We need the cover of a narrow network plug. It closes the housing over a board and a cable anchor.

Datum in mm: x = 0 mid-plane, y = 0 port face, nose toward -y, z = 0 nose underside.

- The lower shell meets it at z 4.6. At the front the lower shell has a bridge, rear face y -44.8 and underside z 7.65, with a 1.7 radius sweep between.
- Port envelope 13.55 wide, top z 8.55. Behind the port face the housing runs to y 11, with room up to z 11.
- The host's connector enters the nose from the front, in a mouth 11.9 wide that ends at y -37.1.
- Two M2 x 6 pan head screws at (±5, 7.2), threaded in the lower shell, tips at z 1.2.
- Board top z 3.25, 11 wide; only its edges may be touched. Tracks need 0.4 of air.
- Cable flange: hexagon 5 across flats, y 7 to 7.8, axis z 4.6; foil behind it, 4.5 diameter.
- Contact collar 0.1 thick round the nose, y -12.5 to -0.3. Its spring fingers point rearward, and their tips must be free to dip. A barb on each side holds it: 3 wide, centred on z 4.275, bent inward from y -9.5 to 0.27 deep at y -12.5. It catches in both shells.
- Label 11.3 x 29.1 x 0.1 on top.

Make 200,000 a year.

There is no depth for a screw at the nose, so the cover hooks in there. A tongue 9 mm wide reaches 1.4 mm under the bridge with 0.1 mm of play. The cover then swings shut, and two screws hold the rear block.

It is die cast in zinc and nickel plated, for thin walls that also shield. Every room opens downward, so the die needs no slides. The roof is 0.8 mm thick under the label.

Two posts end 0.1 mm above the board's edges, so the board is kept down without being clamped. The front wall stops 0.4 mm above the tracks.

The upper half of the flange groove lies in the rear block. The saddle behind it is 4.4 mm across and squeezes the 4.5 mm foil.

Screw heads sit at z 7.2, sunk below the top face at z 9.75. The collar's seat is 0.12 mm deep, so the strip's edge stays below the nose's face, and a 0.1 mm recess takes the label.

The model, in CadQuery:

```python
"""SFP top shell."""

from math import cos, radians, tan
import cadquery as cq

DRAFT, REAR_DRAFT, CORE_DRAFT = 0.5, 1.25, 2
EDGE_R = 0.4
PLAY = 0.1
GRIP = 0.1
LABEL_T, LABEL_R = 0.1, 1.5
CLEAR_HOLE = 2.2
COUNTERBORE = 3.9
CARD_Z = 2.25
CARD_T = 1.0
CARD_TOP = CARD_Z + CARD_T
POST = 1
TRACK_AIR = 0.4
FOIL_T = 0.15
S_W, S_H, S_L = 13.55, 8.55, 47.5
S_TIP_W, S_TIP_L = 13.4, 6.8
S_MOUTH_W, S_MOUTH_END = 11.9, 10.4 - S_L
S_CARD_W = 9.2
S_BLOCK, S_BROW, S_SEAM = 11, 1.2, 4.6
S_BRIDGE, S_SEAM_R = 2.7 - S_L, 1.7
S_HOOK_W, S_HOOK = 9, (S_BRIDGE - 1.4, S_BRIDGE + PLAY)
S_SCREW = (5, 7.2)
S_SEAT = 7.2
S_LABEL_W, S_LABEL = 11.3, (-42.3, -13.2)
S_ROOF = 7.65
S_BAY_X = 5.75
S_BAY = (S_MOUTH_END + 1, -6.6)
S_POSTS = (-31, -25)
S_WAIST_X = 3.6
S_WAIST_END = 2.5
COLLAR_L = 12.5
COLLAR_SEAT = 0.12
S_PANEL, S_PANEL_H = (S_TIP_L - S_L, -COLLAR_L - PLAY), 6.6  # a raised panel on each side gives the nose its full width, and leads the cage onto the collar
BARB_W = 3
BARB_ROOT = -9.5
BARB = 0.27
FINGER_GROOVE, FINGER_GROOVE_Y = 0.3, -1.2  # lets the fingers' tips dip
S_SLEEVE = dict(post=4.2, flats=5, flange=(7, 7.8))


def span(middle, size):
    return middle - size / 2, middle + size / 2


def both(part):
    return part.mirror("YZ", union=True)


def block(xs, ys, zs, taper=0, r=0):
    """A block that narrows by its draft from zs[0] toward zs[1], with upright corners of radius r."""
    base = cq.Plane((sum(xs) / 2, sum(ys) / 2, zs[0]), (1, 0, 0), (0, 0, zs[1] - zs[0]))
    plan = cq.Sketch().rect(xs[1] - xs[0], ys[1] - ys[0])
    if r:
        plan = plan.vertices().fillet(r).reset()
    return cq.Workplane(base).placeSketch(plan).extrude(abs(zs[1] - zs[0]), taper=taper)


def cored(half_width, ys, floor):
    """A room that a die's core leaves, from the seam to its floor."""
    room = block((-half_width, half_width), ys, (S_SEAM, floor), CORE_DRAFT, 0.65)
    return room.edges(">Z").fillet(0.4)


def sideways(outline, xs):
    """An outline of (y, z) drawn across the plug from xs[0] to xs[1]."""
    return cq.Workplane("YZ", origin=(xs[0], 0, 0)).polyline(outline).close().extrude(xs[1] - xs[0])


def barrel(width, top, ys, r=EDGE_R, taper=DRAFT):
    """A length of the plug's outside above the seam, where it is widest."""
    high = width / 2 - (top - S_SEAM) * tan(radians(taper))
    return (
        cq.Workplane("XZ", origin=(0, ys[1], 0))
        .polyline([(-width / 2, S_SEAM), (width / 2, S_SEAM), (high, top), (-high, top)])
        .close()
        .extrude(ys[1] - ys[0])
        .edges("|Y and >Z")
        .fillet(r)
    )


def anchor_seat(sleeve, ys):
    """The saddles, which squeeze the foil round a crimp sleeve, and the groove that keeps its flange from pulling out or turning."""
    flange = sleeve["flange"]
    groove = (
        cq.Workplane("XZ", origin=(0, flange[1] + PLAY / 2, S_SEAM))
        .polygon(6, (sleeve["flats"] + PLAY) / cos(radians(30)))
        .extrude(flange[1] - flange[0] + 1.5 * PLAY)
    )
    saddles = (
        cq.Workplane("XZ", origin=(0, ys[1], S_SEAM))
        .circle((sleeve["post"] + 2 * FOIL_T - GRIP) / 2)
        .extrude(ys[1] - ys[0])
    )
    return groove.union(saddles)


def sfp_mouth():
    """The room for the host's connector, open underneath."""
    lean = S_ROOF * tan(radians(DRAFT))
    room = block(span(0, S_MOUTH_W + 2 * lean), (-S_L - 2, S_MOUTH_END + lean), (0, S_ROOF), DRAFT)
    return room.edges(">Z").fillet(0.3)


def barb_notches():
    side, front = S_W / 2 - COLLAR_SEAT, -COLLAR_L - PLAY
    zs = span(S_H / 2, BARB_W + 0.4)
    notch = (
        cq.Workplane("XY", origin=(0, 0, zs[0]))
        .polyline([(side - BARB, front), (S_W, front), (S_W, BARB_ROOT), (side - 0.1, BARB_ROOT), (side - BARB, front + 0.4)])
        .close()
        .extrude(zs[1] - zs[0])
    )
    return both(notch)


def sfp_body():
    """The outside over the seam, which sweeps up behind the nose bridge."""
    panels = (
        cq.Workplane("XY", origin=(0, sum(S_PANEL) / 2, S_H / 2))
        .box(2 * S_W, S_PANEL[1] - S_PANEL[0], S_PANEL_H)
        .edges("|X")
        .fillet(0.6)
        .intersect(barrel(S_W, S_H, (-S_L, 0)))
    )
    nose = barrel(S_TIP_W, S_H, (S_BRIDGE + PLAY, S_PANEL[1]), 0.15).edges("<Y and <Z").fillet(S_SEAM_R)
    collar = barrel(S_W - 2 * COLLAR_SEAT, S_H - COLLAR_SEAT, (S_PANEL[1], FINGER_GROOVE_Y))
    groove = barrel(S_W - 2 * FINGER_GROOVE, S_H - FINGER_GROOVE, (FINGER_GROOVE_Y, 0))

    # draft on the rear end
    rise = 8
    behind = sideways(
        [
            (S_BLOCK, S_SEAM),
            (S_BLOCK + 1, S_SEAM),
            (S_BLOCK + 1, S_SEAM + rise),
            (S_BLOCK - rise * tan(radians(REAR_DRAFT)), S_SEAM + rise),
        ],
        span(0, S_W + 2),
    )
    rear = barrel(S_W, S_H + S_BROW, (0, S_BLOCK), taper=REAR_DRAFT).cut(behind)

    return nose.union(panels).union(collar).union(groove).union(rear).cut(sfp_mouth()).cut(barb_notches())


def make_sfp_top_shell():
    shell = (
        sfp_body()
        .cut(cored(S_BAY_X - POST - 0.1, S_BAY, S_ROOF))
        .cut(cored(S_WAIST_X, (S_BAY[1] - 2, S_WAIST_END), S_ROOF - FINGER_GROOVE))
        .cut(anchor_seat(S_SLEEVE, (S_WAIST_END - 1, S_BLOCK + 2)))
    )

    # tongue under the bridge
    shell = shell.union(
        sideways(
            [
                (S_HOOK[1], S_ROOF),
                (S_HOOK[1], S_ROOF - PLAY),
                (S_HOOK[0], S_ROOF - PLAY),
                (S_HOOK[0], S_ROOF - 0.8),
                (S_BRIDGE + 1.5, S_ROOF - 1),
                (S_BRIDGE + 2.5, S_ROOF),
            ],
            span(0, S_HOOK_W),
        )
    )

    # front wall
    shell = shell.union(block(span(0, S_CARD_W), (S_MOUTH_END + PLAY, S_BAY[0]), (S_SEAM, CARD_TOP + TRACK_AIR), CORE_DRAFT))

    # posts over the board, which floats by their play
    shell = shell.union(both(block((S_BAY_X - POST - 0.1, S_BAY_X - 0.1), S_POSTS, (S_SEAM, CARD_TOP + PLAY), CORE_DRAFT)))

    shell = shell.cut(block(span(0, S_LABEL_W + 0.3), (S_LABEL[0] - 0.15, S_LABEL[1] + 0.15), (S_H, S_H - LABEL_T), r=LABEL_R))

    # a clearance hole, and its counterbore down to the seat, open to the plug's side
    x, y = S_SCREW
    counterbore = block((x - COUNTERBORE / 2, x + COUNTERBORE), span(y, COUNTERBORE), (S_H + S_BROW, S_SEAT), DRAFT, COUNTERBORE / 2 - 0.1)
    clearance = cq.Workplane(
        obj=cq.Solid.makeCone(CLEAR_HOLE / 2, CLEAR_HOLE / 2 + 0.05, S_SEAT - S_SEAM, cq.Vector(x, y, S_SEAT), cq.Vector(0, 0, -1))
    )
    return shell.cut(both(counterbore)).cut(both(clearance))


result = make_sfp_top_shell()
```
